Here a hydraulic cylinder's rod takes hold of a grab's tine. The joint needs a pin that neither turns nor wanders, and that comes out from one side only.

From the tine's outer face on that side, the pin passes a bushed hole 3 mm long, a 0.4 mm gap, the rod's eye, 5.2 mm wide, another 0.4 mm gap, and a second bushed hole 3 mm long. That is 12 mm in all. Every bore is 4 mm. A keeper plate, 1.5 mm thick, lies on the first face, with a countersunk hole for an M2 screw over the pin's centre; a second screw fixes it to the tine. Beyond the far face there is 5 mm of room.

The rod pushes with up to 157 N. Yearly number 1,500; sand and water about.

The keeper plate does the work of a head, so the pin is a plain bar, turned from 303 stainless. Its near end lies flush with the tine's face, where the plate can sit flat on both. That end is tapped M2, 4.5 mm deep: a 5 mm sunk screw reaches 3.5 mm past the plate.

The diameter is 3.96 mm for a free fit in 4 mm bores. With 157 N spread over the eye and the supports 9 mm apart, the bending moment is 78.5 × (4.5 − 1.3) = 251 N·mm, or about 41 MPa.

The pin is 15 mm long, so 3 mm stands out at the far side. Both ends have 0.3 mm chamfers to find the second bush.

The part in CadQuery (millimetres):

```python
"""Rod pin."""

from math import radians, tan
import cadquery as cq

PIN_PLAY = 0.04
PIN_D = 4
LEAD_IN = 0.3
SPINE_W = 12


def bore(diameter, depth):
    """A drilled hole down from the XY plane; depth runs to the drill's 140 degree tip."""
    cone = diameter / 2 * tan(radians(20))
    return (
        cq.Workplane("XZ")
        .polyline([(0, 1), (diameter / 2, 1), (diameter / 2, cone - depth), (0, -depth)])
        .close()
        .revolve(360, (0, 0, 0), (0, 1, 0))
    )


ROD_PIN_L = SPINE_W + 3
ROD_PIN_TAP_DEPTH = 4.5

result = (
    cq.Workplane("XY")
    .circle((PIN_D - PIN_PLAY) / 2)
    .extrude(-ROD_PIN_L)
    .edges("%CIRCLE")
    .chamfer(LEAD_IN)
    .faces(">Z")
    .workplane(origin=(0, 0, 0))
    .hole(2, ROD_PIN_TAP_DEPTH)  # M2
    .cut(bore(1.6, ROD_PIN_TAP_DEPTH + 1.5))
)
```
